A servo rotor turning at 6000 rpm needs a place at each end of its magnet core where balancing putty can be added. The same part closes off the magnets' ends.

- Shaft seat 16.02 mm, with a straight knurl that rises to about 16.2 mm; pressed on.
- At the front, a 19 mm shaft collar lies 4 mm ahead of the core, and the part fills that space.
- Magnets 32.8 mm across. A glass-fibre band is wound over them and 3 mm on to this part.
- Fixed parts of the winding begin at 17 mm radius beside this part. From 6.8 mm behind the core, their resin reaches in to 11.4 mm radius.
- Must not short the magnets' field or add much inertia.
- 10,000 a year.

Aluminium is the natural choice: it does not carry the magnets' field from pole to pole, and it is light. A plain ring in 6061-T6 is turned and parted from bar, then drilled.

It is 4 mm thick to fill the space at the collar. The outside is 32.7 mm, just under the magnets, so the band runs on to it without a step that would cut the glass. One face has 0.3 mm chamfers at rim and bore, and goes on to the shaft first.

The 15.98 mm bore lets the knurl's crests bite about 0.1 mm into the softer metal, so no clip is needed. Eight through holes of 2.5 mm at 12.2 mm radius take the putty. It is smoothed off flush, for the fixed resin lies only 2.8 mm behind the rear ring. The holes lie midway in the ring with about 2.9 mm of metal on either side, and a hole every 45 degrees puts a correction near any angle.

The part in OpenSCAD (millimetres):

```openscad
// Balance ring.

$fn = 96;

CORE_D = 26.8;
MAGNET_T = 3;
ROTOR_D = CORE_D + 2 * MAGNET_T;
BALANCE_T = 4;  // the rear ring is pressed up to the core, wherever that ends
BALANCE_BORE = 15.98;
BALANCE_HOLE = 2.5;
BALANCE_HOLES = 8;
BALANCE_R = 12.2;
CHAMFER = 0.3;
eps = 0.01;

// Ring with both rims of its top face chamfered
module annulus(outside, inside, height, chamfer) {
    ro = outside / 2;
    ri = inside / 2;
    rotate_extrude()
        polygon([
            [ri, 0],
            [ro, 0],
            [ro, height - chamfer],
            [ro - chamfer, height],
            [ri + chamfer, height],
            [ri, height - chamfer]
        ]);
}

difference() {
    annulus(ROTOR_D - 0.1, BALANCE_BORE, BALANCE_T, CHAMFER);
    for (i = [0 : BALANCE_HOLES - 1])
        rotate([0, 0, i * 360 / BALANCE_HOLES])
            translate([BALANCE_R, 0, -eps])
                cylinder(h = BALANCE_T + 2 * eps, d = BALANCE_HOLE);
}
```
